Where a drone's arm meets its motor pod, a 65 mm tube ends and a 40 mm round spigot continues on the same axis. A guard is wanted over this step, to keep knocks off the bonded joint, which runs 55 mm back from the tube's end. Taking that end as zero, a cone narrows from 65 mm at 2 mm to the spigot at 14 mm, and the pod's wall stands at 27 mm. A rivet head, 8 mm across and 1.3 mm high, sits on the tube 28 mm back, on one side. The guard goes on from the pod's end before the pod is fitted and carries no load beyond handling. Expect sun, rain and -15 to 50 °C. Yearly need: 400.

A thin, light cover in sunlight, needed 400 times a year, suits injection moulding in ASA, which weathers well. The shape is made for a simple two-part tool: the outside and the core both draw along the axis.

The sleeve is 124 mm long with a 1.3 mm wall. Its body tapers from 83 to 81 mm, steps down to a 60 mm neck and ends in a wall with a 40.2 mm hole, which is bonded on the 40 mm spigot. That end stops 1 mm short of the pod. The mouth, 98 mm back along the tube, has an 86 mm bead.

One bonded hole would leave the long body free to rock, so six inner ribs come within 0.1 mm of the tube at its end. They stand 60 degrees apart, and the rivet head lies between two of them. Toward the mouth they thin and recede from the tube, so the core comes free. At their thick end they exceed the wall, and sink marks there are accepted.

The model, in FreeCAD:

```python
"""Pod sleeve."""

import FreeCAD as App
import Part
from FreeCAD import Vector

BOND = 0.2  # play of a bonded round seat, on the diameter
TUBE_D = 65
SPIGOT_D = 40
SLEEVE_X, SLEEVE_STEP, SLEEVE_END = -236, -136, -112
SLEEVE_D, SLEEVE_NECK, SLEEVE_WALL, SLEEVE_RIBS, SLEEVE_RIB = 82, 60, 1.3, 6, 1.2
SLEEVE_BEAD = (86, 9)  # at its mouth: diameter, width

ORIGIN, AXIS_X = Vector(0, 0, 0), Vector(1, 0, 0)


def half_section(outside, inside):
    """The sketch of a turned piece; both lines are (place along the axis, radius), in the same direction."""
    points = [*outside, *reversed(inside)]
    corners = [Vector(s, 0, r) for s, r in points]
    return Part.Face(Part.makePolygon([*corners, corners[0]]))


def sleeve_profile():
    """From its mouth; every wall narrows toward the pod, for the draw."""
    step, end, w = SLEEVE_STEP - SLEEVE_X, SLEEVE_END - SLEEVE_X, SLEEVE_WALL
    r, bead, band, neck, hole = SLEEVE_D / 2, SLEEVE_BEAD[0] / 2, SLEEVE_BEAD[1], SLEEVE_NECK / 2, (SPIGOT_D + BOND) / 2
    outside = [(0, bead), (band, bead - 0.2), (band + 2, r + 0.5), (step - 1, r - 0.5), (step + 2, r - 2), (step + 9, neck + 0.3), (end - 1, neck), (end, neck - 1)]
    inside = [(0, bead - w), (band - 0.4, bead - 0.2 - w), (band + 1.6, r + 0.5 - w), (step - 1.4, r - 0.5 - w), (step + 1, r - 1.7 - w), (step + 8.2, neck + 0.3 - w), (end - w, neck - w), (end - w, hole), (end, hole)]
    return outside, inside


reach, r = SLEEVE_STEP - SLEEVE_X - 2, SLEEVE_BEAD[0] / 2 - SLEEVE_WALL / 2
sections = []
for x, inner, t in ((0, TUBE_D / 2 + 1.1, SLEEVE_RIB - 0.4), (reach + 12, TUBE_D / 2 - 0.05, SLEEVE_RIB + 1.6)):
    corners = [Vector(x, -t / 2, inner), Vector(x, t / 2, inner), Vector(x, t / 2, r + 1), Vector(x, -t / 2, r + 1)]
    sections.append(Part.makePolygon([*corners, corners[0]]))
rib = Part.makeLoft(sections, True)
core = half_section([(s, radius - 0.5) for s, radius in sleeve_profile()[0]], [(0, 0), (SLEEVE_END - SLEEVE_X, 0)])
rib = rib.common(core.revolve(ORIGIN, AXIS_X, 360))

sleeve = half_section(*sleeve_profile()).revolve(ORIGIN, AXIS_X, 360)
sleeve = sleeve.multiFuse([rib.rotated(ORIGIN, AXIS_X, k * 360 / SLEEVE_RIBS) for k in range(SLEEVE_RIBS)])

result = sleeve.removeSplitter()
Part.show(result)
```
